- Grips one flat plug pin, 2 x 4 mm, in a 10 A outlet.
- Datum: the pin's axis; depth from the panel's face. The outlet's front stands 2 mm before it.
- The pin arrives through a 2.5 mm wide slot. No metal within 5 mm of the outlet's front.
- Plastic chamber, open at the back: 5.4 mm across the pin's thickness; 6 mm the other way, 7 mm below a ledge at depth 15, both from 2.7 mm on one side of the axis.
- A separate floor closes it at depth 21. The joint there is a leakage path to the next pole's tail; live to earth must be 3 mm or more.
- Exit: a 1 x 5.2 mm slot in the floor, 2.3 mm off the axis, then a 1.6 mm circuit board at depth 25, soldered behind.
- Withdrawal: 3 to 17 N per pin.
- 210,000 a year.

Spring, conductor and solder tail in one strip: 0.8 mm brass, from a progressive die, tinned. Two leaves 5 mm wide face each other, 1.4 mm apart at the throat's rounded bends, so a 2 mm pin spreads each by 0.3 mm. Held rigid at the U, a leaf would press 3 x 110,000 x 0.213 x 0.3 / 9.6³ = 24 N, and the pin would need 14 to 22 N, which can be too much. But the U twists and gives about as much again, so I estimate 10 to 15 N per leaf, hence 6 to 14 N to withdraw, still to be tested.

The mouth flares at 30° to 3.1 mm, wider than the slot, so the pin cannot stub. Its tips lie 5.5 mm behind the outlet's front.

A U at depth 15 to 21 joins the leaves. Its back catches under the ledge and takes the plug's pull. One leaf runs on as the tail, 10 / (5 x 0.8) = 2.5 A/mm², and ends 3.9 mm behind the board with chamfered corners. The other leaf and its half of the U stop 3 mm above the floor. The chamber's wall reaches past them and lengthens the leakage path.

CAD program (CadQuery, mm):

```python
"""C13 contact. Two leaves that stand closer than the plug's pin is thick, a U that joins them, and a pointed solder tail.
Only the tail's half stands on the chamber's floor: the chamber's wall reaches past the other half, as a creepage barrier to the next pole.
The origin is on the pin's axis at the panel's face. Z points out of the face, so depths are negative."""

from math import cos, radians, sin
import cadquery as cq

FLANGE_T = 2
OUTLET_DEEP = 22
C13 = dict(leaf=5, lift=3)
CORE_SPIGOT = 1
CORE_FOOT = OUTLET_DEEP - FLANGE_T + CORE_SPIGOT
STRIP, STRIP_R, CONTACT_W, THROAT, FLARE, FLARE_L = 0.8, 0.8, 5.4, 1.3, 30, 1.7
THROAT_Y, LEAF_Y, SEAT_Y, TAIL_Y, TAIL_TIP = 5.2, 14, (15, CORE_FOOT), 30.5, 1.2
TAIL_X = -(CONTACT_W - STRIP) / 2


def channel_line(half, top, bottom, t):
    """Middle line of a U with its web's outer face at top and its legs' ends at bottom."""
    x, web = half - t / 2, top + (t / 2 if bottom > top else -t / 2)
    return [(-x, bottom), (-x, web), (x, web), (x, bottom)]


LEAF_LINE = [(TAIL_X, -SEAT_Y[1]), (TAIL_X, -LEAF_Y), (-(THROAT + STRIP) / 2, -THROAT_Y),
             (-(THROAT + STRIP) / 2 - FLARE_L * sin(radians(FLARE)), FLARE_L * cos(radians(FLARE)) - THROAT_Y)]


def seat_line(kind):
    """Middle line of the U that joins a contact's two leaves."""
    return channel_line(CONTACT_W / 2, kind["leaf"] / 2 + STRIP_R + STRIP, -kind["leaf"] / 2, STRIP)


def bent(line, t, r):
    """Section of a sheet along its middle line, with inside radius r."""
    points = [cq.Vector(*point) for point in line]
    rights = [(b - a).normalized().cross(cq.Vector(0, 0, 1)) for a, b in zip(points, points[1:])]
    mitres = [(a + b) * (t / 2 / (1 + a.dot(b))) for a, b in zip(rights[:1] + rights, rights + rights[-1:])]
    outline = [p + m for p, m in zip(points, mitres)] + [p - m for p, m in zip(points, mitres)][::-1]
    section = cq.Sketch().polygon([(p.x, p.y) for p in outline + outline[:1]])
    for point, mitre, a, b in zip(points[1:], mitres[1:], rights, rights[1:]):
        outward = mitre if a.cross(b).z > 0 else mitre * -1
        for corner, radius in ((point + outward, r + t), (point - outward, r)):
            section = section.vertices(cq.selectors.NearestToPointSelector(corner.toTuple())).fillet(radius).reset()
    return section


kind = C13

tail_leaf = (
    cq.Workplane("XZ", origin=(0, kind["leaf"] / 2, 0))
    .placeSketch(bent([(TAIL_X, -TAIL_Y), *LEAF_LINE[1:]], STRIP, STRIP_R))
    .extrude(kind["leaf"])
    .edges("|X").edges("<Z").chamfer(TAIL_TIP)
)
leaf = (
    cq.Workplane("XZ", origin=(0, kind["leaf"] / 2, 0))
    .placeSketch(bent([(-x, z) for x, z in LEAF_LINE], STRIP, STRIP_R))
    .extrude(kind["leaf"])
)
seat = (
    cq.Workplane("XY", origin=(0, 0, -SEAT_Y[1]))
    .placeSketch(bent(seat_line(kind), STRIP, STRIP_R))
    .extrude(SEAT_Y[1] - SEAT_Y[0])
)
lift = (
    cq.Workplane("XY", origin=(0, 0, -SEAT_Y[1]))
    .box(CONTACT_W, 2 * kind["leaf"], kind["lift"], centered=(False, True, False))
)

result = seat.union(tail_leaf).union(leaf).cut(lift)
```
